Each lower leg joint of a motion platform turns on a level axis in two of these supports, which makes 360 a year. From the joint's centre, the support's inner face is 44 mm out along the axis, and its sole is 62 mm below. It holds a sealed needle bearing, 26 mm outside and 16 mm wide, on a 20 mm trunnion. A 36 mm thrust washer runs on the inner face. The trunnion passes right through and ends 80.5 mm from the centre under a cap. The steel deck below has M8 threads on 18 x 75 mm, the longer way across the axis, and two 6 mm dowels 48 mm apart across it, standing 10 mm proud. The load is up to 5.1 kN, push or pull, 33° from upright. When the leg leans along the axis, up to 5.4 kN also pushes outward on the inner face. The leg's flat underside follows that slope, leans over the support and comes within 32.4 mm of the axis. The hall is dusty.

Pulling at 33°, the load lifts the block with 4.3 kN and tips it with 2.8 kN x 62 mm = 174 N m. The worst screw then sees 4.3 / 4 + 174 / (2 x 75) = 2.2 kN. The outward push tips the block over screws only 18 mm apart and adds 5.4 x 62 / (2 x 18) = 9.3 kN. The sum of 11.5 kN is half of what an M8 screw of class 8.8 yields at. The foot is 90 mm wide and 16 mm high to take these screws, and the upright is 56 mm wide and 36 mm thick.

The leaning leg decides the crown. Its underside comes within 32.4 mm of the axis. A square corner would reach 40 mm and be struck. Bevels of 14 mm bring it down to 32.2 mm.

C45 is milled, bored and blackened. The bearing's seat is 16.5 mm deep from the inner face, and a 21 mm bore lets the trunnion through. In the sole, one dowel hole is round and the other is a slot, 1 mm longer, which takes up any error in their pitch.

The model, in build123d:

```python
"""Pillow block. The origin is the middle of the sole, with z up and x outward along the axis. The inner face is at x = -18, and the joint's centre at (-62, 0, 62)."""

from build123d import *

BLOCK_T, BLOCK_W, BLOCK_AXIS, BLOCK_H, BLOCK_BEVEL = 36, 56, 62, 91, 14
BLOCK_FOOT_W, BLOCK_FOOT_H, BLOCK_FILLET = 90, 16, 2.5
BLOCK_SCREWS = [(x, y) for x in (-9, 9) for y in (-37.5, 37.5)]
BLOCK_BORE = 21
BLOCK_DOWELS, DOWEL_SLOT = [(0, -24), (0, 24)], 1  # blind in the sole: a hole, and a slot that takes up the error of the pitch
DOWEL_DEEP = 10
DOWEL_DRILL = 5.8
DOWEL_SLIP = 6.03
NEEDLE_L = 16
NEEDLE_SUNK = 0.5
NEEDLE_SEAT = 25.98  # 26 N6
LEAD_IN = 0.5
METRIC = {4: (0.7, 3.3, 4.5, 8, 4.5), 5: (0.8, 4.2, 5.5, 10, 5.5), 6: (1, 5, 6.6, 11, 6.5), 8: (1.25, 6.8, 9, 14, 8.5), 10: (1.5, 8.5, 11, 18, 10.5), 16: (2, 14, 17.5, 26, 16.5)}
HIGH = (Align.CENTER, Align.CENTER, Align.MAX)


def dowel_holes(d):
    """Blind reamed holes at the current locations, 1 deeper than the dowel and drilled 1 deeper still."""
    Hole(d / 2, DOWEL_DEEP + 1)
    Hole(DOWEL_DRILL / 2, DOWEL_DEEP + 2)
    with Locations((0, 0, -DOWEL_DEEP - 2)):
        Cone(0, DOWEL_DRILL / 2, 0.3 * DOWEL_DRILL, align=HIGH, mode=Mode.SUBTRACT)


def lead_in(d):
    """Chamfers the mouths of the bores at the current locations."""
    Cone(d / 2 - LEAD_IN, d / 2 + LEAD_IN, 2 * LEAD_IN, align=HIGH, mode=Mode.SUBTRACT)


def under(z):
    """Places that look down from height z."""
    return lambda points: [Pos(x, y, z) * Rot(180, 0, 0) for x, y in points]


def block_outline():
    half = [(BLOCK_FOOT_W / 2, 0), (BLOCK_FOOT_W / 2, BLOCK_FOOT_H), (BLOCK_W / 2, BLOCK_FOOT_H), (BLOCK_W / 2, BLOCK_H - BLOCK_BEVEL), (BLOCK_W / 2 - BLOCK_BEVEL, BLOCK_H)]
    with BuildSketch() as outline:
        Polygon(*half, *[(-y, z) for y, z in half[::-1]], align=None)
        fillet(outline.vertices().group_by(Axis.Y)[1].sort_by(Axis.X)[1:3], BLOCK_FILLET)
    return outline.sketch


def block_holes():
    """The bearing's seat, the screw holes of the foot, and the hole and slot for the dowels."""
    with Locations(Pos(-BLOCK_T / 2, 0, BLOCK_AXIS) * Rot(0, -90, 0)):
        CounterBoreHole(BLOCK_BORE / 2, NEEDLE_SEAT / 2, NEEDLE_L + NEEDLE_SUNK)
        lead_in(NEEDLE_SEAT)
    with Locations(*BLOCK_SCREWS):
        Hole(METRIC[8][2] / 2)
    with Locations(*under(0)(BLOCK_DOWELS)):
        dowel_holes(DOWEL_SLIP)
    with BuildSketch(Pos(*BLOCK_DOWELS[1])) as slot:
        SlotCenterToCenter(DOWEL_SLOT, DOWEL_SLIP, rotation=90)
    extrude(slot.sketch, amount=DOWEL_DEEP + 1, mode=Mode.SUBTRACT)


with BuildPart() as block:
    extrude(Plane.YZ * block_outline(), amount=BLOCK_T / 2, both=True)
    block_holes()

result = block.part
```
